At the top of a diffusion pump's jet stack, oil vapour rises through a tube, turns over and leaves downward through a narrow ring. This part closes the tube, lets the vapour through and forms the inner side of the ring. Heights count from the tube's upper end.

- Tube: 28 mm outside, 26 mm inside.
- Tie rod: M6, on the axis. Its nut, 10 mm across flats and 3 mm high, presses this part onto the tube. The nut's top must lie at +15 mm.
- Jet cap: screwed on above, with a flat roof at +15 mm. Its conical inside widens from 39.2 mm there to 52 mm at −0.5 mm.
- The ring throat between cap and plug must be about 1.3 mm, and be the narrowest place on the vapour's way.
- Load: 1.66 kN between nut and tube, if air bursts into the pump.
- Vacuum, silicone oil vapour near 240 °C; taken apart for cleaning.
- 300 a year.

The throat is only 1.3 mm wide, so its inner edge must be round and central. That calls for a turned part, in 304 for hot oil and vacuum.

A spigot, 25.6 mm wide and 6 mm long, centres the plug in the tube with 0.2 mm a side. Above the tube the body widens from 28 to 40.6 mm and ends in a 1 mm land. The land's upper edge, at +10 mm, makes the throat with the cap. Below it the plug tapers inward while the cap widens, so the vapour can expand.

Six 7 mm holes carry the vapour up. Together they have 231 mm², against about 165 mm² in the throat, so the throat stays the narrowest place. The webs between them are 1.5 mm wide and 16 mm deep. An air burst loads them in shear with 1,660 / (6 × 1.5 × 16) = 12 MPa.

A 9.5 mm hub, 2 mm high, lifts the nut to +12 mm. Without it the nut's corners would cover part of the holes. The rod passes through a 6.4 mm hole.

The model, in build123d:

```python
"""Jet plug."""

from build123d import *

SLIP = 0.1
CLEAR = {3: 3.4, 4: 4.5, 5: 5.5, 6: 6.4, 10: 11}  # clearance holes
JET_T = 1
CENTRE_D = 28
ROD_D = 6
JET_PLUG_R = 20.3
JET_PLUG_H = 10
JET_PLUG_LAND = 1
JET_PLUG_SPIGOT = 6
HUB_D = 9.5
HUB_H = 2
JET_PLUG_HOLES, JET_PLUG_HOLE_R = (6, 7), 8.5
ON_BASE, HANGING = (Align.CENTER, Align.CENTER, Align.MIN), (Align.CENTER, Align.CENTER, Align.MAX)


def half_section(*points):
    with BuildSketch(Plane.XZ) as section:
        Polygon(*points, align=None)
    return section.sketch


with BuildPart() as plug:
    revolve(half_section((0, 0), (CENTRE_D / 2, 0), (JET_PLUG_R, JET_PLUG_H - JET_PLUG_LAND), (JET_PLUG_R, JET_PLUG_H), (0, JET_PLUG_H)))
    Cylinder(CENTRE_D / 2 - JET_T - 2 * SLIP, JET_PLUG_SPIGOT, align=HANGING)
    Cylinder(HUB_D / 2, JET_PLUG_H + HUB_H, align=ON_BASE)
    Hole(CLEAR[ROD_D] / 2)
    with PolarLocations(JET_PLUG_HOLE_R, JET_PLUG_HOLES[0]):
        Hole(JET_PLUG_HOLES[1] / 2)

result = plug.part
```
